- Houses the plugs and brake-release buttons at the foot of a robot arm; 1,000 a year; dust and oil mist, plugs pulled by hand.
- Datum: centre of its four M5 screws, at ±92 across and ±62 up, seen from outside.
- Seats on a flat steel panel over foam squeezed to 2 mm. Split steel sleeves of 7 mm outside carry the screw force. The screws must be reachable with the box shut.
- Power socket: 66 x 34 mm cut-out at (−29, −30), M4 screws at ±41.5 and ±16 from its middle.
- Three M20 sockets at (37, −28), (75, −12) and (67, −50).
- Six M12 buttons, 20 mm apart, centred at (0, 46).
- The buttons are soldered to a 140 x 50 mm board, 10 mm behind the wall, with 2.9 mm tapping screws at 0 and ±65 across, 14 and 54 up.

With this many holes and board supports in one shell, moulding gives everything in one shot. PC-ABS of grade V0 suits a housing around live plugs.

The four corners are cut back into open bays, each with a 4 mm foot. The screws stand in them outside the sealed room, so the box comes off without being opened first. The foot holes are 6.92 mm and grip the 7 mm steel sleeves, which keep the screws from crushing the plastic.

Walls are 3 mm with 1.5° of draft. Inside corners are rounded to 1.5 mm and the roots of feet and bosses to 0.8 mm, to ease the stress there. Six bosses, 8 mm across and 10 mm high, hold the board at the distance that the buttons need. The box is 208 x 144 mm and 78 mm deep.

CAD program (build123d, mm):

```python
"""Connector box. Seen from outside, x runs across and y up; z runs outward from the face that lies on the foam.
The brief's datum, the centre of the four M5 screws, is at x = -29, y = 78."""

import math
from collections import defaultdict
from build123d import *

WIDE_PLAY = 0.08
THREAD = {3: (0.5, 3.4, 6.5, 5.5, 2.5), 4: (0.7, 4.5, 8, 7, 3), 5: (0.8, 5.5, 10, 8.5, 4), 6: (1, 6.6, 11, 10, 5), 8: (1.25, 9, 15, 13, 6),
          10: (1.5, 11, 18, 16, 8), 12: (1.75, 13.5, 20, 18, 10), 16: (2, 17.5, 34, 24, 14), 20: (2.5, 22, 40, 30, 17)}
MOUTH_Z = 78
REAR_SCREW_Y = (-121, 63, 126)
REAR_SCREW_RISE = 62
LIMITER = (5.4, 7)
BOX_Y, BOX_W, BOX_H, BOX_DEPTH, BOX_WALL, BOX_FOOT = -29, 208, 144, 78, 3, 4
BOX_CORNER_R, BOX_ROOT_R = 1.5, 0.8  # between its walls, and at the roots of its feet and bosses
POWER_AT, POWER_HOLE, POWER_SCREWS = (-58, 48), (66, 34), (41.5, 16)  # Han 10B bulkhead housing
ROUND_SOCKETS, ROUND_SOCKET_D = ((8, 50), (46, 66)), 20
CUSTOMER_AT = 38, 28
BRAKE_BOARD_AT, BRAKE_BOARD, BUTTON_PITCH, BUTTON_RISE, BUTTON_THREAD, BRAKE_STANDOFF = (-29, 112), (140, 50), 20, 12, (12, 0.75), 10
MEASURE_BOARD = (120, 90)
BOARD_EDGE = 5
COVER_DRAFT = 1.5
CUT = Mode.SUBTRACT


def sin(angle):
    return math.sin(math.radians(angle))


def tan(angle):
    return math.tan(math.radians(angle))


def corners_of(x, y, about=(0, 0)):
    return [(about[0] + i * x, about[1] + j * y) for i, j in ((1, 1), (-1, 1), (-1, -1), (1, -1))]


def rounded(points):
    """A closed polygon of (u, v) or (u, v, radius) as corners (start, middle of the arc or None, end)."""
    out = []
    for k, point in enumerate(points):
        here = Vector(point[:2])
        if len(point) == 2 or not point[2]:
            out.append((here, None, here))
            continue
        back, on = ((Vector(other[:2]) - here).normalized() for other in (points[k - 1], points[(k + 1) % len(points)]))
        half = back.get_angle(on) / 2
        reach = point[2] / tan(half)
        out.append((here + back * reach, here + (back + on).normalized() * (point[2] / sin(half) - point[2]), here + on * reach))
    return out


def outline(points, plane=Plane.XY):
    """The face inside a polygon with rounded corners; it looks the way its plane does."""
    turns, edges = rounded(points), []
    for (start, middle, end), (following, _, _) in zip(turns, turns[1:] + turns[:1]):
        if middle is not None:
            edges.append(Edge.make_three_point_arc(start, middle, end))
        if (following - end).length > 1e-6:
            edges.append(Edge.make_line(end, following))
    face = Face(Wire(edges))
    return plane * (face if face.normal_at().Z > 0 else -face)


def oblong(length, width, r, about=(0, 0)):
    return [(x, y, r) for x, y in corners_of(length / 2, width / 2, about)]


def spun(points, plane=Plane.XY):
    """The solid that a profile of (radius, height) sweeps about the plane's z."""
    return plane * Solid.revolve(outline(points, Plane.XZ), 360, Axis.Z)


def rod(d, low, high, plane=Plane.XY, at=(0, 0), draft=0):
    """A cylinder between two heights over a plane; with draft it narrows from low to high."""
    if draft:
        return plane * Pos(*at) * spun([(0, low), (d / 2, low), (d / 2 - abs(high - low) * tan(draft), high), (0, high)])
    return plane * Pos(*at, min(low, high)) * Solid.make_cylinder(d / 2, abs(high - low))


def prism(points, low, high, plane=Plane.XY, draft=0):
    """An outline raised from low to high over a plane; with draft it narrows on its way."""
    face = outline(points, plane.offset(low))
    if not draft:
        return Solid.extrude(face, plane.z_dir * (high - low))
    far = outline(inset(points, abs(high - low) * tan(draft)), plane.offset(high))
    return Solid.make_loft([face.outer_wire(), far.outer_wire()], ruled=True)


def sides(points):
    """Each side of a polygon as a point on it and its outward direction."""
    ends = [(Vector(a[:2]), Vector(b[:2])) for a, b in zip(points, [*points[1:], points[0]])]
    turn = math.copysign(1, sum(a.cross(b).Z for a, b in ends))
    return [(a, Vector((b - a).Y, -(b - a).X).normalized() * turn) for a, b in ends]


def inset(points, by):
    """The polygon with every side moved inward; its corner radii follow."""
    ways, out = [way for _, way in sides(points)], []
    turn = math.copysign(1, sum(ways[k - 1].cross(way).Z for k, way in enumerate(ways)))
    for k, point in enumerate(points):
        a, b = ways[k - 1], ways[k]
        moved = Vector(point[:2]) - (a + b) * (by / (1 + a.dot(b)))
        radius = max(point[2] - by * math.copysign(1, a.cross(b).Z * turn), 0.5) if len(point) > 2 and point[2] else 0
        out.append((moved.X, moved.Y, radius))
    return out


def creases(shape):
    """The edges at which two faces meet at an angle."""
    ways = defaultdict(list)
    for face in shape.faces():
        for edge in face.edges():
            ways[edge].append(face.normal_at(edge @ 0.5))
    return [edge for edge, (first, *others) in ways.items() if others and first.get_angle(others[0]) > 10]


REAR_SCREWS = [(y, MOUTH_Z + s * REAR_SCREW_RISE) for y in REAR_SCREW_Y for s in (1, -1)]
BOARD_HOLES = {name: corners_of(size[0] / 2 - BOARD_EDGE, size[1] / 2 - BOARD_EDGE) for name, size in (("brake", BRAKE_BOARD), ("measure", MEASURE_BOARD))}
BOARD_HOLES["brake"] += [(0, side * (BRAKE_BOARD[1] / 2 - BOARD_EDGE)) for side in (1, -1)]
BUTTONS = [(BRAKE_BOARD_AT[0] + BUTTON_PITCH * (k - 2.5), BRAKE_BOARD_AT[1] + BUTTON_RISE) for k in range(6)]
BRAKE_BOSSES = [(BRAKE_BOARD_AT[0] + x, BRAKE_BOARD_AT[1] + y) for x, y in BOARD_HOLES["brake"]]
BRAKE_BOARD_Z = BOX_DEPTH - BOX_WALL - BRAKE_STANDOFF


def box_body(wall=0):
    """The outside of the box, without its holes; with wall, the room in it."""
    with BuildPart() as box:
        add(prism(oblong(BOX_W - 2 * wall, BOX_H - 2 * wall, 8 - wall, (BOX_Y, MOUTH_Z)), 0, BOX_DEPTH - wall, draft=COVER_DRAFT))
        fillet(box.faces().sort_by(Axis.Z)[-1].edges(), 5.5 - wall)
        for y, z in REAR_SCREWS[:4]:
            corner = (y + math.copysign(13, y - BOX_Y), z + math.copysign(13, z - MOUTH_Z))
            bay = prism(oblong(38 + 2 * wall, 38 + 2 * wall, 6 + wall, corner), -1 if wall else BOX_FOOT, BOX_DEPTH + 1, draft=-COVER_DRAFT)
            add(bay if wall else bay.fillet(BOX_ROOT_R, bay.faces().sort_by(Axis.Z)[0].edges()), mode=CUT)
        if wall:
            fillet([edge for edge in creases(box.part) if edge.center().Z > 1], BOX_CORNER_R)
            add([rod(8, BOX_DEPTH, BRAKE_BOARD_Z, at=at, draft=1) for at in BRAKE_BOSSES], mode=CUT)
            fillet([wire.edge() for wire in box.faces().sort_by(Axis.Z)[-1].inner_wires()], BOX_ROOT_R)
    return box.part


def box_holes():
    rounds = ((ROUND_SOCKET_D + 0.4, [*ROUND_SOCKETS, CUSTOMER_AT]), (BUTTON_THREAD[0] + 0.4, BUTTONS), (THREAD[4][1], corners_of(*POWER_SCREWS, POWER_AT)))
    return [*[rod(d, BOX_DEPTH - BOX_WALL - 1, BOX_DEPTH + 1, at=at) for d, points in rounds for at in points],
            prism(oblong(*POWER_HOLE, 3, POWER_AT), BOX_DEPTH - BOX_WALL - 1, BOX_DEPTH + 1), *[rod(LIMITER[1] - WIDE_PLAY, -1, BOX_FOOT + 1, at=at) for at in REAR_SCREWS[:4]],
            *[rod(2.4, BRAKE_BOARD_Z - 1, BRAKE_BOARD_Z + 9.5, at=at, draft=0.6) for at in BRAKE_BOSSES]]


with BuildPart() as box:
    add(box_body())
    add(box_body(BOX_WALL), mode=CUT)
    add(box_holes(), mode=CUT)

result = box.part
```
